Design the driven gear of a spur pair inside a tool holder. Its mate has 27 teeth, module 1.5, 20 degrees, at 42.75 mm centre distance, and turns at up to 6,000 rpm. This gear must turn at nine tenths of that and pass 27.8 Nm either way.

Measure along the shaft from the bearing's face:
- The inner ring's face is 24.2 mm across; the fixed housing round the bearing ends in the same plane.
- The shaft's square is 13.01 mm across flats, with corners on a 17.01 mm circle. It ends at 6.7.
- The mating teeth reach from 0.5 to 9.5.
- A 22 mm washer, 2.5 thick, clamps the gear and may not stand beyond it.
- The room is 49 mm in diameter and ends at 10.

It runs in grease. Make 300 a year.

Nine tenths of the speed means 30 teeth, and 1.5 x (27 + 30) / 2 gives the required 42.75 mm. The tips are 48 mm across, 0.5 mm clear of the room all round.

A 0.5 mm high, 24 mm hub rests on the inner ring and keeps the 9 mm wide teeth off the fixed housing. At the other end a recess of 23 x 2.5 mm swallows the washer. Its floor lies at 7.0, so the washer meets the gear before the shaft end.

The 13.00 mm square presses onto 13.01 mm without play. Over 6.7 mm it bears about 104 MPa at the corners. The bore's own corners have 1 mm radii.

The blank is turned from 16MnCr5, hobbed with stock and case-hardened. Wire erosion then finishes flanks and square in one holding, so hardening distortion is cut away and both share one axis. The tooth gaps are opened to share 0.08 mm of backlash with the mate.

The part in FreeCAD (millimetres):

```python
"""Lay gear. z runs from the washer's end towards the bearing, whose face lies at z = 9.5."""

from math import acos, cos, pi, radians, sin, tan
import FreeCAD as App
import Part
from FreeCAD import Vector

PRESSURE_ANGLE = 20
SPUR_BACKLASH = 0.08
SPUR_MODULE = 1.5
LAY_TEETH = 30
SPUR_W = 9
SPUR_HUB_D = 24
LAY_HUB_L = 0.5
SQUARE_AF = 13
SQUARE_R = 1
END_WASHER_D = 22
END_WASHER_T = 2.5
WASHER_RECESS_D = END_WASHER_D + 1


def land(d, start, end, first=0, last=0):
    """A cylinder in an outline, with the chamfers at its start and its end."""
    return [(d, start, first), (d, end, last)]


def chamfered(outline):
    """The points of an outline with its chamfers worked in."""
    points = []
    for i, (d, z, size) in enumerate(outline):
        corner = Vector(d / 2, 0, z)
        if size:
            neighbours = outline[i - 1], outline[(i + 1) % len(outline)]
            points += [corner + (Vector(n[0] / 2, 0, n[1]) - corner).normalize() * size for n in neighbours]
        else:
            points.append(corner)
    return points


def half_section(outside, inside):
    """Face to revolve about z. Both outlines run the same way."""
    points = chamfered([*outside, *reversed(inside)])
    return Part.Face(Part.makePolygon(points + points[:1]))


def spur_blank(teeth, hub_l):
    """Outside and inside of a spur gear, without its teeth and its square."""
    return ([*land(SPUR_MODULE * (teeth + 2), 0, SPUR_W, 0.3, 0.3), *land(SPUR_HUB_D, SPUR_W, SPUR_W + hub_l)],
            [*land(WASHER_RECESS_D, 0, END_WASHER_T), *land(SQUARE_AF - 1, END_WASHER_T, SPUR_W + hub_l, 0, 1)])


teeth = LAY_TEETH
hub_l = LAY_HUB_L

pitch_r = SPUR_MODULE * teeth / 2
base_r, root_r = pitch_r * cos(radians(PRESSURE_ANGLE)), pitch_r - 1.25 * SPUR_MODULE


def involute(r):
    return tan(acos(base_r / r)) - acos(base_r / r)


def mirrored(points):
    """The points on the other side of the gap's centre line."""
    return [Vector(p.x, -p.y, p.z) for p in points]


half_gap = (pi * SPUR_MODULE + SPUR_BACKLASH) / 4 / pitch_r - involute(pitch_r)
radii = [base_r + (pitch_r + 1.2 * SPUR_MODULE - base_r) * i / 5 for i in range(6)]
flank = [Vector(r * cos(half_gap + involute(r)), r * sin(half_gap + involute(r)), 0) for r in radii]

# The root is one smooth curve from flank to flank, square to the centre line at the bottom
root = Vector(root_r, 0, 0)
reach = 1.3 * (flank[0] - root).Length / 3
root_poles = [root + Vector(0, 1, 0) * reach, flank[0] - Vector(1, 0.1, 0) * reach, flank[0]]
root_curve = Part.BSplineCurve()
root_curve.buildFromPolesMultsKnots(mirrored(reversed(root_poles)) + root_poles, [4, 2, 4], [0, 1, 2], False, 3)

upper = Part.BSplineCurve()
upper.interpolate(flank)
other_flank = mirrored(flank)
lower = Part.BSplineCurve()
lower.interpolate(other_flank)
tip = Part.LineSegment(flank[-1], other_flank[-1])
outline = Part.Wire([curve.toShape() for curve in (root_curve, upper, tip, lower)])
gap = Part.Face(outline).extrude(Vector(0, 0, SPUR_W))
gaps = [gap.rotated(Vector(0, 0, 0), Vector(0, 0, 1), (i + 0.5) * 360 / teeth) for i in range(teeth)]

blank = half_section(*spur_blank(teeth, hub_l)).revolve(Vector(0, 0, 0), Vector(0, 0, 1), 360)
# Turn the seam into a tooth gap near a corner of the square, so that it splits no face
blank.rotate(Vector(0, 0, 0), Vector(0, 0, 1), 3.5 * 360 / teeth)

square = Part.makeBox(SQUARE_AF, SQUARE_AF, SPUR_W + hub_l, Vector(-SQUARE_AF / 2, -SQUARE_AF / 2, 0))
square = square.makeFillet(SQUARE_R, [e for e in square.Edges if e.BoundBox.ZLength > SPUR_W])

result = blank.cut(square).cut(gaps)
Part.show(result)
```
